A sprung hand clamp holds a stack of laboratory glass together. This is its lower lever. Positions are from the hinge axis; forward is towards the glass.

- Hinge: a 4 mm pin. The upper lever's ears stand inside this one's, their outer faces 36.8 mm apart on the axis. They lean outwards by 6° going up and splay by 10° going forward.
- Glass: a 25 mm tube, widening above into a sloped flange. The lever must press up on the slope 29.5 mm forward and 12.5 mm below the axis, at two points 28 mm apart, with 47 N in all. It slides on from behind.
- Spring: a coil 15.3 mm across on the hinge. One leg pushes down 13.8 mm behind the axis and 12.5 mm below it, with up to 140 N.
- Hand: up to 60 N, 40 mm behind the axis.
- Sterilised at up to 180 °C, and light to carry.
- 2,000 a year.

A light lever with flat bearing faces suits folded sheet: 1.5 mm aluminium 5052-H32, laser-cut and bent at a 1.5 mm inside radius. Press tools would be slow to pay back at 2,000 a year.

The flat back lies with its inner face 12.5 mm below the axis, where both spring leg and glass bear. A 28 mm notch, open at the front, straddles the tube. Its straight edges begin 28.5 mm forward, so they meet the slope at 29.5 mm.

The back widens forward at 10° a side, which leaves metal beside the notch and a narrow tail for the hand. The walls follow it and lean out by 6°, parallel to the upper lever's ears and 0.8 mm outside them. Each ear is rounded at 5.5 mm about a 4.1 mm hole. Both holes are drilled along the hinge axis after bending: lean and splay together set the ears nearly 12° off square to the pin, so a 4.1 mm hole laser-cut in the flat sheet would pass only 3.7 mm.

Just behind the ears the walls stand 6.7 mm high. Alone they carry 60 N × 28 mm there at about 75 MPa, against a yield near 190 MPa.

CAD program (build123d, mm):

```python
"""Lower jaw."""

from math import cos, radians, tan
from build123d import *

SHEET, BEND_R = 1.5, 1.5
TAIL, FORK, WEB_HALF, TAPER = 46, 35.5, 16.5, 10
PIVOT_H, PIVOT_HOLE = 14, 4.1
LEAN = 6  # the walls lean out going up, parallel to the upper lever's ears, so that the ears pass each other
WALL_TAIL, WALL_FORK, WALL_CORNER_R = 3, 2.2, 1  # the wall's height above its bend, at its ends
LOWER_ROOT = 4
EAR_R, EAR_SLOPE, EAR_ROOT_R = 5.5, 52, 2
NOTCH_D, NOTCH_X, TIP_R = 28, 28.5, 2
GRIP = 45.3
OUTER_R = BEND_R + SHEET
FOLD = Pos(0, -WEB_HALF, OUTER_R - PIVOT_H) * Rot(0, 0, -TAPER)  # its x axis is the centre of the near bend


def outline(corners):
    """A polygon, rounded at each corner that has a radius."""
    with BuildSketch(mode=Mode.PRIVATE) as sketch:
        Polygon(*[c[:2] for c in corners], align=None)
        for x, y, radius in (c for c in corners if len(c) == 3):
            fillet(sketch.vertices().sort_by_distance((x, y, 0))[0], radius)
    return sketch.sketch


def wall_plane(lean):
    """The outer face of a jaw's near wall, with y = 0 where its bend ends."""
    return Plane(FOLD * Rot(90 + lean, 0, 0) * Pos(0, 0, OUTER_R))


def wall_outline(lean, root):
    ear = wall_plane(lean).to_local_coords(wall_plane(lean).offset(-SHEET / 2).intersect(Axis.Y))
    peak = ear.Y + EAR_R / cos(radians(EAR_SLOPE))
    foot = (peak - root) / tan(radians(EAR_SLOPE))
    return outline([(-TAIL, 0), (FORK, 0), (FORK, WALL_FORK, WALL_CORNER_R), (ear.X + foot, root, EAR_ROOT_R),
                    (ear.X, peak, EAR_R), (ear.X - foot, root, EAR_ROOT_R), (-TAIL, WALL_TAIL, WALL_CORNER_R)])


def web_outline():
    """The near half of a jaw's flat back; the fork ends square to its wall."""
    tail, fork = [tuple((FOLD * Pos(x, 0, 0)).position)[:2] for x in (-TAIL, FORK)]
    tip = fork[0] - (fork[1] + NOTCH_D / 2) * tan(radians(TAPER))
    with BuildSketch(mode=Mode.PRIVATE) as web:
        add(outline([(tail[0], 0), tail, fork, (tip, -NOTCH_D / 2, TIP_R), (NOTCH_X, -NOTCH_D / 2), (NOTCH_X, 0)]))
        with Locations((NOTCH_X, 0)):
            Circle(NOTCH_D / 2, mode=Mode.SUBTRACT)
    return web.sketch


lean = LEAN
root = LOWER_ROOT

with BuildPart() as jaw:
    with BuildSketch(Plane.XY.offset(-PIVOT_H)):
        add(web_outline())
    extrude(amount=SHEET)
    with BuildSketch(Plane(FOLD * Rot(90, 0, 0))):
        with Locations((-TAIL, -OUTER_R)):
            Rectangle(TAIL + FORK, SHEET, align=Align.MIN)
    revolve(axis=Axis.X.located(FOLD).reverse(), revolution_arc=90 - lean)
    with BuildSketch(wall_plane(lean)):
        add(wall_outline(lean, root))
    extrude(amount=-SHEET)
    mirror(about=Plane.XZ)
    Cylinder(PIVOT_HOLE / 2, GRIP, rotation=(90, 0, 0), mode=Mode.SUBTRACT)

result = jaw.part
```
